On a short circuit this coil, in one pole of a two-pole 125 A breaker, pulls the plunger that trips both. The pole's full current runs through it. It must not trip below 5 times rated current, and must trip by 10 times. The plunger leaves its seat at an estimated 940 to 1,125 ampere-turns, still to be tested.

Measure forward from the inner face of the steel yoke's rear leg, and down from the plunger's axis:
- The plunger's tube is 7.5 mm across.
- The yoke's front leg is at 16.8 mm, its roof 9.15 mm above the axis. The rear leg ends 6 mm down.
- The rear terminal, 3 mm thick, has a 5.4 mm hole at 2.4 mm, 14.0 mm down and 6.35 mm to the left, looking forward.
- The yoke's horn, 1.5 mm thick, has a 5.4 mm notch at 14.0 mm, 15.25 mm down and 6.35 mm to the right.

It sits in a closed case with 40 °C outside. Build rate: 6,000 a year.

The number of turns comes first. Both ends go down, on opposite sides of the axis, so the coil needs a whole number of turns and a half. With 1.5 turns the plunger leaves at 627 to 750 A, which is 5 to 6 times the rating. With 2.5 it would go at about 3 times, and with half a turn only at 15.

The wire is as thick as the yoke allows. Wound with a 7.7 mm bore round the 7.5 mm tube, 5 mm copper reaches 8.85 mm from the axis, 0.3 mm under the roof. Its 19.6 mm² carries 125 A at 6.4 A/mm². About 91 mm of wire has 0.08 mΩ at 20 °C, so it gives off some 1.3 W cold. At 100 °C, in the closed case, that rises to about 0.105 mΩ and 1.6 W.

A pitch of 5.2 mm keeps the turns about 0.15 mm apart. The leads run on straight at the helix angle, about 7°. That spreads them to meet hole and notch without a further bend, and the rear one clears the yoke's leg. Both ends are brazed.

The part in CadQuery (millimetres):

```python
"""Coil 125A. Z runs forward along the plunger's axis, from 4.2 mm in front of the rear leg's inner face; Y points up and X to the left."""

import math
import cadquery as cq

PAN_T = 1.5
PAN_BACK = 6
PAN_FACE = PAN_BACK + PAN_T
RAIL_H = 7.5
RAIL_FACE = PAN_FACE + RAIL_H
LINK_T = 4
FILM_T = 0.5
SHELL_H = 24
BUS_Z = PAN_FACE + FILM_T + SHELL_H
COIL_Y, COIL_BORE = 34.5, 7.7
HORN_Y = 18.5


class Rating:
    """Coil for one rated current."""

    def __init__(self, wire, turns, pitch):
        self.wire = wire
        self.turns = turns
        self.pitch = pitch

    @property
    def radius(self):
        return (COIL_BORE + self.wire) / 2

    @property
    def slope(self):
        return self.pitch / (2 * math.pi * self.radius)


C125 = Rating(wire=5, turns=1.5, pitch=5.2)

feed_t = LINK_T
plate_y = BUS_Z - RAIL_FACE + feed_t / 2


def lead_drops(rating):
    """How far the leads reach down from the coil's axis: through the terminal, and through the yoke."""
    return [COIL_Y - y - rating.slope * rating.wire / 2 for y in (plate_y, HORN_Y)]


rating = C125

path = cq.Wire.makeHelix(rating.pitch, rating.turns * rating.pitch, rating.radius)
start = cq.Plane(origin=(rating.radius, 0, 0), xDir=(1, 0, 0), normal=(0, 1, rating.slope))
turns = cq.Workplane(start).circle(rating.wire / 2).sweep(path, isFrenet=True)

winding = turns
for end, side, drop in zip(("<Z", ">Z"), (-1, 1), lead_drops(rating)):
    lead = cq.Solid.extrudeLinear(turns.faces(end).val(), cq.Vector(0, -drop, side * drop * rating.slope))
    winding = winding.union(cq.Workplane(obj=lead))

result = winding
```
